Design the plate that joins a desktop robot arm to the carriage of a slide. Datum: its centre; x along the rail, y rearward.

Below is the carriage's flat top, 96 × 82, with M4 threads at x ±11 and ±43, y ±37. Two 3 mm dowels stand 1.8 mm out of it at (0, −34) and (0, 28). The plate comes off for adjustment and must return to the same place, never turned round. At the ends of the travel its sides pass over the pulley blocks, which are 42 mm wide and lie 5 mm below the carriage's top. At the left end they also pass over a hood, 3.5 mm below it, from y = 26 rearward.

Above, the arm's flat base needs M3 threads standing 6 mm up at (−12, −62), (0, −62), (12, −62) and (±62, ±13). Nothing else may stand above the face. The arm's leads need tying near the rear edge, right of the middle.

The arm tilts the plate with up to 3 N m. Keep within 150 × 150, and low. Indoors, 300 a year.

A flat plate does all of this, so it is laser-cut from 6061-T6 and finished in a jig. The outline is a 118 mm square with 30 mm corners, and 62 mm wide tabs reach out to 66 mm for the arm's screws.

Strength asks little: 3 N m over 62 mm is 48 N at the front screws, and 25 mm beyond the carriage's screws that gives about 7 MPa. The 4 mm thickness comes from the holes. A blind dowel hole with its drill point is 3.1 mm deep, and the M4 countersinks need 2.3 mm.

The front dowel fits a 3.03 mm hole and locates the plate. The rear one stands in a slot 4 mm long, so it only sets the angle and the dowels' spacing need not match exactly. Their unequal distances prevent turning it round.

Seven tapped holes take M3 × 10 screws from below, which stand up 6 mm as studs. Their heads hang 3 mm under the plate, so those at the sides pass 2 mm above the pulley blocks, and in front of the hood. Two 5 mm holes take the cable tie.

The part in CadQuery (millimetres):

```python
"""Adapter plate."""

import math
import cadquery as cq

CLEAR = {2: 2.4, 3: 3.4, 4: 4.5, 5: 5.5, 6: 6.6}  # clearance holes, by thread
SINK = {3: 6.8, 4: 9.0}  # countersinks for ISO 10642 heads
PLATE_W, PLATE_R, PLATE_T, TAB_W, TAB_REACH, TAB_R = 118, 30, 4, 62, 66, 2
PLATE_SCREWS = [(x, y) for y in (-37, 37) for x in (-43, -11, 11, 43)]
ARM_SCREWS = [(x, -62) for x in (-12, 0, 12)] + [(x, y) for x in (-62, 62) for y in (-13, 13)]  # tightened from below, they stand up as studs for the arm's base
PLATE_PINS = [(0, -34), (0, 28)]
PLATE_PIN_D = 3
PLATE_PIN_HOLE = PLATE_PIN_D + 0.03
PLATE_PIN_DEPTH = 2.2
PLATE_PIN_SLOT = 4  # the front dowel locates the plate; the rear one only clocks it, in a slot this long
TIE_HOLES, TIE_HOLE_D = [(21, 54), (35, 52)], 5


def drilled_hole(d, depth, tip=118):
    """A blind hole from z = 0 down, with the drill's point."""
    return (
        cq.Workplane("XZ")
        .polyline([(0, 0), (0, -depth - d / 2 / math.tan(math.radians(tip / 2))), (d / 2, -depth), (d / 2, 0)])
        .close()
        .revolve(360, (0, 0, 0), (0, 1, 0))
    )


def rounded_plate(width, length, radius):
    return (
        cq.Workplane("XY")
        .box(width, length, PLATE_T, centered=(True, True, False))
        .edges("|Z")
        .fillet(radius)
    )


def plate_blank():
    return (
        rounded_plate(PLATE_W, PLATE_W, PLATE_R)
        .union(rounded_plate(2 * TAB_REACH, TAB_W, TAB_R))
        .union(rounded_plate(TAB_W, 2 * TAB_REACH, TAB_R))
        .edges("|Z")
        .filter(lambda e: abs(abs(e.Center().x) + abs(e.Center().y) - (PLATE_W + TAB_W) / 2) < 0.2)
        .fillet(TAB_R)
    )


plate = (
    plate_blank()
    .faces(">Z")
    .workplane(origin=(0, 0, PLATE_T))
    .pushPoints(TIE_HOLES)  # the arm's leads are tied here
    .hole(TIE_HOLE_D)
    .pushPoints(PLATE_SCREWS)
    .cskHole(CLEAR[4], SINK[4], 90)
    .pushPoints(ARM_SCREWS)
    .hole(3)
)
pin_hole = (
    drilled_hole(PLATE_PIN_HOLE, PLATE_PIN_DEPTH)
    .rotate((0, 0, 0), (1, 0, 0), 180)
    .translate((*PLATE_PINS[0], 0))
)
pin_slot = (
    cq.Workplane("XY")
    .center(*PLATE_PINS[1])
    .slot2D(PLATE_PIN_SLOT, PLATE_PIN_HOLE, 90)
    .extrude(PLATE_PIN_DEPTH)
)

result = plate.cut(pin_hole).cut(pin_slot)
```
